Joins a drone's landing leg to its skid, just above the ground. Datum: the skid's axis, at mid-length; x along it, z up the leg, mm.

- Skid tube: 10 outside, 0.75 wall, running right through.
- Leg tube: 16 outside, 0.75 wall, square to the skid, its end at z 7.
- Foam sleeves cover the skid beyond x ±78.
- Both tubes must be held firmly, yet come out with hand tools when broken.
- Load on landing: 44 N up and 20 N sideways, with the leg leaning 19°.
- A folded arm's metal end comes to rest on it.
- Stones, wet grass, frost.
- 600 a year, for several years.

Knocks from stones and from the folded arm call for a tough piece, and its round, branching body would take many milling set-ups. It is moulded in PA6-GF30; the seats are then drilled and reamed, since moulded sockets need draft and thin tubes need a true fit.

Walls are 2 mm round both tubes. The body is 52 mm along the skid and reaches 31 mm above the skid's axis. One slit, 1.5 mm wide at the foot and slightly wider at the top, opens the leg's socket and the top of the skid's. Two ears at z 26.5, 27 mm apart, take M2.5 screws with lock nuts, so the same pair clamps both tubes.

The leg would normally be gripped first, being nearer the screws. So its seat is 16.05 mm, while the skid's is 9.9 mm: the skid springs the slit open and is squeezed first. The ears are 9 mm thick with 1.5° of draft.

The model, in build123d:

```python
"""T-connector."""

from math import radians, tan
from build123d import *

LEG_D = 16
SKID_D = 10
SOCKET_PLAY = 0.05
LEAD_IN = 0.5
CLEAR = {2: 2.2, 2.5: 2.7, 3: 3.2}
DRILL_POINT = 118
SCREW = 2.5
LEG_FOOT = 7
FITTING_WALL, DRAFT = 2, 1.5
BORE_DRAFT = 0.5
LEG_SEAT_D = LEG_D + SOCKET_PLAY
SKID_SEAT_D = SKID_D - 0.1  # springs the slit open, so that the screws squeeze the skid before they reach the leg
TEE_L, TEE_H, TEE_SLIT = 52, 31, 1.5
TEE_EAR_STATION, TEE_EAR_SPAN, TEE_EAR_D, TEE_EAR_T = 26.5, 27, 8, 9


def socket(diameter, depth, draft=0, overrun=0, pointed=False):
    """A socket for a tube, up from its floor, with a lead-in; as a mould's core it runs on past the mouth."""
    floor = diameter / 2
    throat = floor + (depth - LEAD_IN) * tan(radians(draft))
    point = floor / tan(radians(DRILL_POINT / 2)) if pointed else 0
    with BuildPart() as core:
        with BuildSketch(Plane.XZ):
            Polygon((0, -point), (floor, 0), (throat, depth - LEAD_IN), (throat + LEAD_IN, depth), (0, depth), align=None)
        revolve(axis=Axis.Z)
        if overrun:
            extrude(core.faces().sort_by(Axis.Z)[-1], overrun)
    return core.part


def tee_body():
    """Stem, cross tube and clamping ears, before the bores and the slit."""
    stem, cross = LEG_D / 2 + FITTING_WALL, SKID_D / 2 + FITTING_WALL
    with BuildPart() as body:
        with BuildSketch(Plane.XZ):
            Polygon((0, 0), (SKID_D / 2, FITTING_WALL), (stem, LEG_FOOT - FITTING_WALL), (stem, TEE_H), (0, TEE_H), align=None)
        revolve(axis=Axis.Z)
        Cylinder(cross, TEE_L, rotation=(0, 90, 0))
        with BuildSketch(Plane.XZ):
            with Locations((0, TEE_EAR_STATION)):
                SlotCenterToCenter(TEE_EAR_SPAN, TEE_EAR_D)
        extrude(amount=TEE_EAR_T / 2, both=True, taper=DRAFT)
        with Locations(Plane.XZ), Locations((0, TEE_EAR_STATION)), GridLocations(TEE_EAR_SPAN, 0, 2, 1):
            Hole(CLEAR[SCREW] / 2)
    return body.part


def tee_slit(height):
    foot, mouth = TEE_SLIT / 2, TEE_SLIT / 2 + height * tan(radians(BORE_DRAFT))
    with BuildPart() as slit:
        with BuildSketch(Plane.YZ):
            Polygon((-foot, 0), (foot, 0), (mouth, height), (-mouth, height), align=None)
        extrude(amount=TEE_L / 2, both=True)
    return slit.part


leg, skid, slit = socket(LEG_SEAT_D, TEE_H - LEG_FOOT, pointed=True), socket(SKID_SEAT_D, TEE_L / 2), tee_slit(TEE_H)
with BuildPart() as tee:
    add(tee_body())
    with Locations((0, 0, LEG_FOOT)):
        add(leg, mode=Mode.SUBTRACT)
    with Locations(Rot(0, 90, 0), Rot(0, -90, 0)):
        add(skid, mode=Mode.SUBTRACT)
    add(slit, mode=Mode.SUBTRACT)

result = tee.part
```
